- Bearing for the two handle joints of a hand toggle clamp; one part number for both.
- Pin: 5.94 mm journal, greased, swinging with each stroke.
- Pressed into a 6 mm thick body: at one joint a bare reamed seat of 7.59 mm, at the other a seat of 7.60 mm that plating closes by about 0.01.
- Handle plates on either side stand 12.8 mm apart, face to face.
- At one joint a disc spring, 0.6 mm high when fitted, must fill what is left between bush and plate. It pushes with 285 N, and the bush's ends rub to give the handle drag.
- Radial load 5.7 kN with the clamp shut.
- Life 250,000 strokes with little oil. 40,000 a year.

The spring fixes the length: 12.8 - 0.6 = 12.2 mm. At the joint without a spring the same bush simply has 0.6 mm of end float, so one part serves both. The ends are ground, because an error in length goes straight into the spring's squeeze.

Over that length the pressure is 5,700 / (5.94 × 12.2) = 79 MPa. Bore and ends both rub with little oil, so the steel is 16MnCr5, cold formed, case hardened and ground. The case must be thin, since the wall is only 0.81 mm.

The outside is 7.62 mm, which is 0.03 mm tight in either seat. Pressing closes the 6 mm bore by about 0.02, leaving 0.04 mm of play on the journal. Chamfers of 0.2 mm on the outer edges lead the bush into its seat from either end.

The part in CadQuery (millimetres):

```python
"""Long bush."""

import cadquery as cq

T = 3
ARM_PLAY, HANDLE_PLAY = 0.15, 0.25  # a side, kept by the rivets' shoulders; more than strip and shoulders scatter
ARM_IN = T + ARM_PLAY
ARM_OUT = ARM_IN + T
HANDLE_IN = ARM_OUT + HANDLE_PLAY
BUSH_BORE, BUSH_CHAMFER = 6, 0.2
BUSH_SEAT = 7.6  # reamed; wide enough for a bush wall of 0.8
BUSH_D = BUSH_SEAT + 0.02  # the zinc in the link's seats adds 0.01 to the fit
DISC_FITTED = 0.6
length = 2 * HANDLE_IN - DISC_FITTED

bush = (
    cq.Workplane("XY")
    .circle(BUSH_D / 2)
    .extrude(length / 2, both=True)
    .edges("%CIRCLE")
    .chamfer(BUSH_CHAMFER)
    .faces(">Z")
    .workplane()
    .hole(BUSH_BORE)
)

result = bush
```
